- Lift arm of a pipe crawler, crossing a second arm at its middle. Distances run from that middle, positive towards the lower end.
- At −158 mm: pressed bush, 14.06 mm outside, on the platform's shaft.
- At 0: the 6 mm shank of the centre pin.
- At −30: a gas strut's stud, standing inboard. At +158: a roller's stud, standing outboard. Both have 8.03 mm press ends that are riveted over to 10 mm.
- At +22 and −42, on the right-hand arm: M4 screws of two cable clips.
- The other arm passes 1 mm outboard; a tube under the platform and its end cap pass 1 to 1.5 mm inboard of the lower half. The arm has 4.8 mm between them.
- The lower pivot runs 11 mm above the deck.
- Worst case: 17.4 N m of bending at the middle and 1.16 kN lengthwise in the upper half.
- Wet, gritty surroundings; 400 a year, one design for both sides.

Neighbours pass within 1 to 1.5 mm of both faces, so no rivet head may stand proud. Each stud hole therefore has a countersink to 10 mm on the face away from its stud: outboard at −30, inboard at +158.

The blank is laser cut from 4.76 mm 304. Bush, pin and stud holes are reamed, and the clip holes tapped, in a jig. Both arms get the clip threads, which saves a second part number.

The arm is 22 mm wide, with a boss of 15 mm radius at the centre. The upper end grows to 11 mm radius to leave 4 mm round its 14 mm hole; the lower end stays at 9.5 to clear the deck. Two slots, 7 mm wide, lie on the centreline, where they cost only 3% of the bending section. The weakest place is the 8 mm hole at −30: 14 N m and the lengthwise force give about 56 MPa. The other arm takes that force over at the middle, 5.8 mm further outboard, which also bends the plate sideways. Of these 6.7 N m half goes to each side of the pin, and 2.7 N m reach the hole: up to 51 MPa more on its 14 x 4.76 mm section. Together that is about 107 MPa, half of the 205 MPa at which 304 yields.

The part in CadQuery (millimetres):

```python
"""Inner arm. X runs from its middle to the lower end; Z, "up" in this program, runs outboard from the inboard face."""

import cadquery as cq

ARM_L = 316
ARM_T, ARM_W, ARM_END_R, ARM_BOSS_R = 4.76, 22, 9.5, 15
PIN_D = 8
TOP_BUSH_D = 14
LEAD_CLIPS = ((22, 75), (-42, -15))  # along the inner arm from its middle, and turned from it
STRUT_PIN = 30
STAKE_D = 10

end, half = ARM_L / 2, ARM_W / 2

part = (
    cq.Workplane("XY")
    .moveTo(-end, half)
    .lineTo(end - 30, half)
    .lineTo(end, ARM_END_R)
    .threePointArc((end + ARM_END_R, 0), (end, -ARM_END_R))
    .lineTo(end - 30, -half)
    .lineTo(-end, -half)
    .threePointArc((-end - half, 0), (-end, half))
    .close()
    .extrude(ARM_T)
    .union(cq.Workplane("XY").circle(ARM_BOSS_R).extrude(ARM_T))
)
part = (
    part.edges("|Z")
    .edges(cq.selectors.BoxSelector((-ARM_BOSS_R, -ARM_BOSS_R, -1), (ARM_BOSS_R, ARM_BOSS_R, ARM_T + 1)))
    .fillet(15)
)

for middle, length in ((-95, 55), (82, 90)):
    part = part.cut(cq.Workplane("XY").center(middle, 0).slot2D(length, 7).extrude(ARM_T))

part = (
    part.faces(">Z")
    .workplane(origin=(0, 0, 0))
    .pushPoints([(-end, 0)])
    .hole(TOP_BUSH_D)
    .pushPoints([(x, 0) for x, _ in LEAD_CLIPS])
    .hole(4)  # M4, for the lead's clips
    .pushPoints([(0, 0)])
    .hole(6)
    .pushPoints([(-STRUT_PIN, 0)])
    .cskHole(PIN_D, STAKE_D, 90)  # for the studs' riveted ends
)
part = (
    part.faces("<Z")
    .workplane(origin=(0, 0, 0))
    .pushPoints([(end, 0)])
    .cskHole(PIN_D, STAKE_D, 90)
)

result = part
```
